Hold a drone's video antenna at the tail, leaning back 30° from upright, and keep its socket from turning when a hirer screws the antenna on. The bracket hangs under a 2 mm deck. From the midpoint between two M3 holes in the deck's underside, 29.6 mm apart, the deck's rear edge lies 3.5 mm aft; a notch in it runs forward to 5 mm ahead of the holes, 15 mm wide at the root and 22 mm at the mouth. The socket has a 6.35 mm thread 9.5 mm long and a hexagonal flange, 8 mm across flats and 2 mm thick; its axis meets the seat for its nut 3.5 mm aft and 3.25 mm below the midpoint, and its cable leaves downward. The antenna weighs about 10 g and is 140 mm long, so handling knocks are the real load. Outdoor use, -10 to 40 °C; 150 a year.

A seat at 30° with a pocket on its underside would need a complicated mould, and 150 a year does not pay for one. The bracket is sintered in PA12, lying flat.

The body is a bar 37 mm wide and 6 mm thick. Two 3 mm threaded inserts in its upper face take the M3 screws through the deck. A tongue rises through the deck's notch with 0.3 mm of play at the root and about 0.45 to 0.6 mm at its sides. The screws have only 0.1 mm each way in the deck's 3.2 mm holes, so they take sideways knocks on the long antenna alone; the tongue meets the deck's edge only if they give way. A sideways push of 20 N at the antenna's tip, 120 mm above the deck, tips the bar about its end, 33 mm from the far screw, and pulls that insert with 20 x 120 / 33 = 73 N. That is 2 N/mm² over the insert's 38 mm² of side, which PA12 bears. The same push forward is harder: it tips the bar about the deck's rear edge, only 3.5 mm behind both screws, and pulls each insert with 20 x 120 / 3.5 / 2 = 343 N, or 9 N/mm². Whether so short an insert holds that in sintered PA12 is still to be tried: pull one in a first bracket with 350 N. If it comes out, M3 nuts and washers under the bar, on screws 12 mm long, must replace the inserts. Two small ears stand behind the edge.

In the middle a tilted shelf, 14 x 15 mm, carries the socket in a 6.6 mm hole. It is 2.5 mm thick under the nut and has 2 mm more below, with a hexagonal pocket 8.4 mm across flats. The flange sits in that pocket and cannot turn, so the antenna goes on without a spanner on the socket.

The model, in FreeCAD:

```python
"""Antenna bracket. Origin on the deck's underside, midway between its two screws; y points aft, z up.

The constants give y from the drone's centre and heights from the ground; the code shifts them to the origin.
"""

import math

import FreeCAD as App
import Part
from FreeCAD import Vector

HEAD = 1.65  # screw heads, a lower plate and a gap lie between the ground and the deck
PLATE = 2
HUB_GAP = 33
Z_FLOOR = HEAD + PLATE
Z_ROOF = Z_FLOOR + HUB_GAP
M3_CLEAR = 3.2
INSERT_D = 4
INSERT_SHORT = 3
HUB_END = 111.5
EDGE_R = 1.6
TAIL_NOTCH_TOP = (7.5, 11, 103)
BRACKET_SCREW = (14.8, 108)
ANTENNA_AT = (111.5, 33.4)
ANTENNA_LEAN = 30
SMA_HOLE = 6.6
SMA_HEX = 8
SHELF_T = 2.5
SHELF_HALF = 7
SHELF_L = 15
SMA_FLANGE, SMA_KEY = 2, SMA_HEX + 0.4  # a hexagon pocket keeps the socket from turning
BRACKET_HALF, BRACKET_H, BRACKET_FRONT, BRACKET_REAR = 18.5, 6, 96.5, 112.5
BRACKET_EAR, BRACKET_PLAY = (10, 113.7, 2.2), 0.3  # x, y and radius of two ears; its tongue fills the deck's notch


def both_sides(x, y):
    return [(x, y), (-x, y)]


def rounded(corners, z=0, radius=0):
    """A polygon with round corners; a corner may bring its own radius as a third number."""
    points = [Vector(c[0], c[1], z) for c in corners]
    starts, ends, arcs = [], [], []
    for i, (c, p) in enumerate(zip(corners, points)):
        r = c[2] if len(c) > 2 else radius
        if not r:
            starts.append(p)
            ends.append(p)
            arcs.append(None)
            continue
        u = (points[i - 1] - p).normalize()
        v = (points[(i + 1) % len(points)] - p).normalize()
        half = u.getAngle(v) / 2
        start = p + u * (r / math.tan(half))
        end = p + v * (r / math.tan(half))
        middle = p + (u + v).normalize() * (r / math.sin(half) - r)
        starts.append(start)
        ends.append(end)
        arcs.append(Part.Arc(start, middle, end).toShape())
    edges = []
    for i, arc in enumerate(arcs):
        if arc:
            edges.append(arc)
        edges.append(Part.LineSegment(ends[i], starts[(i + 1) % len(starts)]).toShape())
    return Part.Face(Part.Wire(edges))


def antenna_place(y0=0, z0=0):
    return App.Placement(
        Vector(0, ANTENNA_AT[0] - y0, ANTENNA_AT[1] - z0),
        App.Rotation(Vector(1, 0, 0), -ANTENNA_LEAN),
    )


y0 = BRACKET_SCREW[1]
shelf = antenna_place(y0, Z_ROOF).toMatrix()
plan = rounded([
    (BRACKET_HALF, BRACKET_REAR - y0, 3),
    (-BRACKET_HALF, BRACKET_REAR - y0, 3),
    (-BRACKET_HALF, -4, 2),
    (-SHELF_HALF - 4, BRACKET_FRONT - y0, 2),
    (SHELF_HALF + 4, BRACKET_FRONT - y0, 2),
    (BRACKET_HALF, -4, 2),
], -BRACKET_H)
(root, mouth, deep), (ear_x, ear_y, ear_r) = TAIL_NOTCH_TOP, BRACKET_EAR
side = [
    (root - BRACKET_PLAY, deep + BRACKET_PLAY - y0, EDGE_R),
    (mouth - 2 * BRACKET_PLAY, HUB_END - y0),
    (mouth - 2 * BRACKET_PLAY, ear_y - y0),
]
tongue = rounded(side + [(-x, *rest) for x, *rest in side[::-1]], -BRACKET_H)

bracket = plan.extrude(Vector(0, 0, BRACKET_H))
added = [tongue.extrude(Vector(0, 0, PLATE + BRACKET_H))]
for x, y in both_sides(ear_x, ear_y - y0):
    added.append(Part.makeCylinder(ear_r, PLATE + BRACKET_H, Vector(x, y, -BRACKET_H)))
bracket = bracket.multiFuse(added).removeSplitter()

window = Part.makeBox(
    2 * SHELF_HALF - 1, SHELF_L - 2, 30,
    Vector(-SHELF_HALF + 0.5, -SHELF_L / 2 + 1, -15),
)
bracket = bracket.cut(window.transformed(shelf))

shelf_h = SHELF_T + SMA_FLANGE
seat = rounded([
    (SHELF_HALF, SHELF_L / 2),
    (-SHELF_HALF, SHELF_L / 2),
    (-SHELF_HALF, -SHELF_L / 2),
    (SHELF_HALF, -SHELF_L / 2),
], -shelf_h, 1.5).extrude(Vector(0, 0, shelf_h))
bracket = bracket.fuse(seat.transformed(shelf)).removeSplitter()

key_r = SMA_KEY / 2 / math.cos(math.radians(30))
key = rounded([
    (key_r * math.cos(math.radians(a)), key_r * math.sin(math.radians(a)))
    for a in range(30, 390, 60)
], -shelf_h).extrude(Vector(0, 0, SMA_FLANGE))
bracket = bracket.cut(key.transformed(shelf))
socket = Part.makeCylinder(SMA_HOLE / 2, 30, Vector(0, 0, -15))
bracket = bracket.cut(socket.transformed(shelf))

for x, y in both_sides(BRACKET_SCREW[0], 0):
    bracket = bracket.cut(Part.makeCylinder(M3_CLEAR / 2, BRACKET_H, Vector(x, y, -BRACKET_H)))
    bracket = bracket.cut(Part.makeCylinder(INSERT_D / 2, INSERT_SHORT, Vector(x, y, -INSERT_SHORT)))

result = bracket.removeSplitter()
Part.show(result)
```
